- Closes the rear, top and front of a wok machine's control cabinet. Heights are from the bench, depths from the rear face.
- Side sheets, 1.2 mm (door side) and 1.5 mm, make the cabinet 150 mm wide outside. Their rear is upright, their top 550 up; their front leans back 10° from 450 deep at 30 up. Their top corners follow this part.
- Rear, central: 120 mm fan, bore 115.6, M4 on a 105 square, 458.5 up; loudspeaker, M3 on a 53 square, 361.5 up; M25 gland, 62 up. Off centre, a warning label 76 × 45, 309.5 up and 73 to 149 mm in from the door side.
- Inverter, 86 to 306 up, blows out rearward: fins 17 to 69 mm in from the door side, capacitors 80 to 123.
- Front, central: screen body 108 × 176, M3 on 122 × 192, 428 up; two keyed 22 mm controls to IEC 60947-5-1, 280 and 125 up.
- IP20, steam and grease, 600 a year.

One laser-cut strip of 1.2 mm stainless 304 makes all three faces, so no seam crosses the top where water lies. It is 147.3 mm wide, to fit between the side sheets, and the two top corners are rolled to a 20 mm radius.

The openings follow what sits behind them. Two columns of 29 slots face the fins, and one of 26 opens the space between the capacitors and the wall opposite the door, and ends just below the warning label. Each slot is 4 mm wide, well under a finger, at 7.9 mm pitch; together they open about 94 cm². The fan's grille is four rings of arc slots, 113 mm across, inside the fan's bore. The loudspeaker gets 25 holes of 4 mm.

The screen's cut-out is 109 × 177 mm, with 4.2 mm holes for clinch nuts, so it is screwed on from outside. The control holes are 22.3 mm with a 3.2 mm recess that stops the controls from turning.

The part in FreeCAD (millimetres):

```python
"""Cabinet wrap."""

import math
import FreeCAD as App
import Part
from FreeCAD import Vector

CASE = 1.2  # this part and the door-side sheet
SHEET = 1.5  # the side sheet opposite the door
PLAY = 0.3  # of a control in its hole
CLEAR = {3: 3.4, 4: 4.5, 5: 5.5, 6: 6.6, 8: 9}  # clearance holes by thread
CLINCH = {3: (4.2, 6.3, 1.5), 4: (5.4, 7.9, 2), 5: (6.4, 8.7, 2)}  # clinch nuts: shank, body, height
DECK_Z = 30
CAB_W, CAB_H, CAB_D, CAB_LEAN, CAB_R = 150, 550, 450, 10, 20
CAB_X = -CAB_W / 2
GRILLE_Z, GRILLE_RS, GRILLE_SLOT, GRILLE_SPOKE = 458.5, (24, 34, 44, 54), 5, 7
SPEAKER_Z, SPEAKER_PITCH, SOUND_HOLE, SOUND_PITCH, SOUND_ROWS = 361.5, 53, 4, 7.2, 5
SLOT_Z, SLOT_PITCH, SLOT_W = 86, 7.9, 4
SLOT_BANKS = [(-128, 33, 26), (-49.5, 27, 29), (-20, 27, 29)]  # x, length, rows
GLAND_Z = 62
GLAND_D = 25
SCREEN_Z = 428
SCREEN_CUT = (109, 177)
SCREEN_HOLES = (122, 192)
STOP_Z, SWITCH_Z, BUTTON_D = 280, 125, 22  # 22 mm control holes to IEC 60947-5-1
BUTTON_KEY = (3.2, 24.1)  # their key recess: width, and size over hole and recess
FAN_PITCH = 105
PUNCH_Z, PUNCH_H = -2 * CASE, 3 * CASE  # cutting tools pass the sheet on both sides


def corners(width, height, at=(0, 0)):
    return [(at[0] + i * width / 2, at[1] + j * height / 2) for i in (-1, 1) for j in (-1, 1)]


def front_y(z, inset=0):
    """The cabinet's leaning front at a height, or a line that lies inset behind it."""
    return CAB_D - (z - DECK_Z) * math.tan(math.radians(CAB_LEAN)) - inset / math.cos(math.radians(CAB_LEAN))


REAR = App.Placement(Vector(CAB_X, 0, 0), App.Rotation(Vector(1, 0, 0), 90))


def on_front(z):
    """The outside of the cabinet's front at a height: z out of it, y up along it."""
    turn = App.Rotation(Vector(1, 0, 0), CAB_LEAN - 90) * App.Rotation(Vector(0, 0, 1), 180)
    return App.Placement(Vector(CAB_X, front_y(z), z), turn)


FAN_HOLES = corners(FAN_PITCH, FAN_PITCH)


def line(a, b):
    return Part.LineSegment(a, b).toShape()


def arc(a, b, c):
    return Part.Arc(a, b, c).toShape()


def rounded(points, radius):
    """The edges of an open polyline with its corners rounded."""
    edges = []
    start = points[0]
    for before, corner, after in zip(points, points[1:], points[2:]):
        a = (before - corner).normalize()
        b = (after - corner).normalize()
        half = a.getAngle(b) / 2
        first = corner + a * (radius / math.tan(half))
        last = corner + b * (radius / math.tan(half))
        middle = corner + (a + b).normalize() * (radius / math.sin(half) - radius)
        edges += [line(start, first), arc(first, middle, last)]
        start = last
    edges.append(line(start, points[-1]))
    return edges


def strip(outside, inside, gauge, radius):
    """The section of a bent strip between its two faces; radius is that of the outside."""
    edges = rounded(outside, radius)
    edges.append(line(outside[-1], inside[-1]))
    edges += rounded(inside[::-1], radius - gauge)
    edges.append(line(inside[0], outside[0]))
    return Part.Face(Part.Wire(edges))


def hole(diameter, at=(0, 0)):
    return Part.makeCylinder(diameter / 2, PUNCH_H, Vector(at[0], at[1], PUNCH_Z))


def punch(edges):
    face = Part.Face(Part.Wire(edges))
    face.translate(Vector(0, 0, PUNCH_Z))
    return face.extrude(Vector(0, 0, PUNCH_H))


def slot(length, width, at):
    """A straight slot along x, by its overall length."""
    x, y = at
    r = width / 2
    h = length / 2 - r
    a, b = Vector(x - h, y - r, 0), Vector(x + h, y - r, 0)
    c, d = Vector(x + h, y + r, 0), Vector(x - h, y + r, 0)
    return punch([
        line(a, b),
        arc(b, Vector(x + h + r, y, 0), c),
        line(c, d),
        arc(d, Vector(x - h - r, y, 0), a),
    ])


def arc_slot(radius, start, end, width, at):
    """A slot along an arc, with round ends centred on the arc's ends."""
    centre = Vector(at[0], at[1], 0)
    r = width / 2

    def polar(distance, angle, along=0):
        c, s = math.cos(math.radians(angle)), math.sin(math.radians(angle))
        return centre + Vector(distance * c - along * s, distance * s + along * c, 0)

    middle = (start + end) / 2
    return punch([
        arc(polar(radius + r, start), polar(radius + r, middle), polar(radius + r, end)),
        arc(polar(radius + r, end), polar(radius, end, r), polar(radius - r, end)),
        arc(polar(radius - r, end), polar(radius - r, middle), polar(radius - r, start)),
        arc(polar(radius - r, start), polar(radius, start, -r), polar(radius + r, start)),
    ])


def grille(turn, at):
    """Four rings of three arc slots, and the fan's four screw holes."""
    slots = []
    for radius in GRILLE_RS:
        spoke = math.degrees(math.asin((GRILLE_SPOKE + GRILLE_SLOT) / 2 / radius))
        for start in range(turn, turn + 360, 120):
            slots.append(arc_slot(radius, start + spoke, start + 120 - spoke, GRILLE_SLOT, at))
    slots += [hole(CLEAR[4], (at[0] + x, at[1] + y)) for x, y in FAN_HOLES]
    return slots


def placed(shapes, placement):
    return [shape.transformed(placement.toMatrix()) for shape in shapes]


CAB_LINE = [(0, DECK_Z), (0, CAB_H), (front_y(CAB_H), CAB_H), (CAB_D, DECK_Z)]
END_Z = DECK_Z - CASE * math.sin(math.radians(CAB_LEAN))  # the front's lower end is square to the sheet
INSIDE_LINE = [
    (CASE, DECK_Z),
    (CASE, CAB_H - CASE),
    (front_y(CAB_H - CASE, CASE), CAB_H - CASE),
    (front_y(END_Z, CASE), END_Z),
]

section = strip(
    [Vector(-CASE, y, z) for y, z in CAB_LINE],
    [Vector(-CASE, y, z) for y, z in INSIDE_LINE],
    CASE,
    CAB_R,
)
wrap = section.extrude(Vector(-(CAB_W - CASE - SHEET), 0, 0))

# Rear
rear = grille(0, (0, GRILLE_Z))
diagonal = math.sqrt(0.5)
for i in range(SOUND_ROWS):
    for j in range(SOUND_ROWS):
        u = (i - (SOUND_ROWS - 1) / 2) * SOUND_PITCH
        v = (j - (SOUND_ROWS - 1) / 2) * SOUND_PITCH
        rear.append(hole(SOUND_HOLE, ((u - v) * diagonal, SPEAKER_Z + (u + v) * diagonal)))
rear += [hole(CLEAR[3], at) for at in corners(SPEAKER_PITCH, SPEAKER_PITCH, (0, SPEAKER_Z))]
for x, length, rows in SLOT_BANKS:
    rear += [slot(length, SLOT_W, (x - CAB_X, SLOT_Z + row * SLOT_PITCH)) for row in range(rows)]
rear.append(hole(GLAND_D + 0.2, (0, GLAND_Z)))
wrap = wrap.cut(placed(rear, REAR))

# Screen
width, height = SCREEN_CUT
window = Part.makeBox(width, height, PUNCH_H, Vector(-width / 2, -height / 2, PUNCH_Z))
upright = [e for e in window.Edges if e.BoundBox.ZLength > PUNCH_H / 2]
screen = [window.makeFillet(2, upright)]
screen += [hole(CLINCH[3][0], at) for at in corners(*SCREEN_HOLES)]
wrap = wrap.cut(placed(screen, on_front(SCREEN_Z)))

# Stop button and switch
key = Part.makeBox(
    BUTTON_KEY[0],
    BUTTON_KEY[1] - (BUTTON_D + PLAY) / 2,
    PUNCH_H,
    Vector(-BUTTON_KEY[0] / 2, 0, PUNCH_Z),
)
button = hole(BUTTON_D + PLAY).fuse(key)
for z in (STOP_Z, SWITCH_Z):
    wrap = wrap.cut(placed([button], on_front(z)))

result = wrap.removeSplitter()
Part.show(result)
```
